Design the arm that carries a drone's motor pod and encloses its cables. Measured outward from the hinge face, the inner end sits in a collar of 28.8 mm bore from 3.5 to 32 mm and the outer end in a clamp of 28.6 mm bore from 248 to 292 mm, whose axis is parallel but 45 mm higher; 3.2 mm rivets enter at 19 mm from both sides and at 275 mm from above, and an antenna lead with a 4 mm plug leaves downward at 275 mm. The rotor pushes up with 115 N at 338 mm, a 15.6 × 8.2 mm plug must pass through the whole length, and 1,200 a year are used outdoors.

The two ends are parallel and 45 mm apart in height, so the tube needs two equal and opposite bends. I use 34° on a 57 mm radius, twice the diameter, with 46 mm of straight between them. That leaves more than 50 mm of straight tube between each bend and its socket, so neither socket has to sit on distorted tube.

The material is 6061, 28.575 mm outside with a 1.5 mm wall. It is bent in the softer T4 temper on a mandrel, then aged to T6. Bending is greatest in the collar; at its mouth 115 N × 306 mm / 821 mm³ gives 43 MPa. The rotor rises about 1.4 mm under full load. The 25.6 mm bore passes the plug.

All holes are drilled after bending, in a jig, so that they line up with both sockets. The collar's rivet holes lie at the sides, on the neutral axis for lift. At the pod, a 3.3 mm hole above takes the rivet and a 4.2 mm hole below lets the antenna lead out.

The part in CadQuery (millimetres):

```python
"""Arm tube."""

import math
import cadquery as cq

ARM_RISE = 45
ARM_REACH = 338  # from the hinge block's face to the rotor
TUBE_D, TUBE_WALL = 28.575, 1.5  # 1 1/8 inch aluminium tube
BEND_R, BEND_ANGLE, BEND_MIDDLE = 57, 34, 139
RIVET_HOLE = 3.3
FLANGE_T = 3.5
COLLAR_RIVET_X = 19
TUBE_END = -46
POD_RIVET_X = -63
COAX_HOLE = 4.2


def sin(degrees):
    return math.sin(math.radians(degrees))


def cos(degrees):
    return math.cos(math.radians(degrees))


BEND_STRAIGHT = (ARM_RISE - 2 * BEND_R * (1 - cos(BEND_ANGLE))) / sin(BEND_ANGLE)
BEND_RUN = 2 * BEND_R * sin(BEND_ANGLE) + BEND_STRAIGHT * cos(BEND_ANGLE)
BEND_START, BEND_END, TUBE_TIP = BEND_MIDDLE - BEND_RUN / 2, BEND_MIDDLE + BEND_RUN / 2, ARM_REACH + TUBE_END
TUBE_PATH = [(FLANGE_T, 0), (BEND_START, 0), (BEND_START + BEND_R * sin(BEND_ANGLE), BEND_R * (1 - cos(BEND_ANGLE))),
             (BEND_END - BEND_R * sin(BEND_ANGLE), ARM_RISE - BEND_R * (1 - cos(BEND_ANGLE))), (BEND_END, ARM_RISE), (TUBE_TIP, ARM_RISE)]

a, b, c, d, e, f = TUBE_PATH
path = (
    cq.Workplane("XZ")
    .moveTo(*a)
    .lineTo(*b)
    .tangentArcPoint(c, relative=False)
    .lineTo(*d)
    .tangentArcPoint(e, relative=False)
    .lineTo(*f)
)
tube = (
    cq.Workplane("YZ", origin=(FLANGE_T, 0, 0))
    .circle(TUBE_D / 2)
    .circle(TUBE_D / 2 - TUBE_WALL)
    .sweep(path)
)

collar_rivet = cq.Workplane("XZ", origin=(COLLAR_RIVET_X, 0, 0)).circle(RIVET_HOLE / 2).extrude(TUBE_D, both=True)
tube = tube.cut(collar_rivet)

for s, diameter in ((1, RIVET_HOLE), (-1, COAX_HOLE)):  # rivet above, coaxial cable below
    hole = (
        cq.Workplane("XY", origin=(ARM_REACH + POD_RIVET_X, 0, ARM_RISE))
        .circle(diameter / 2)
        .extrude(s * TUBE_D)
    )
    tube = tube.cut(hole)

result = tube
```
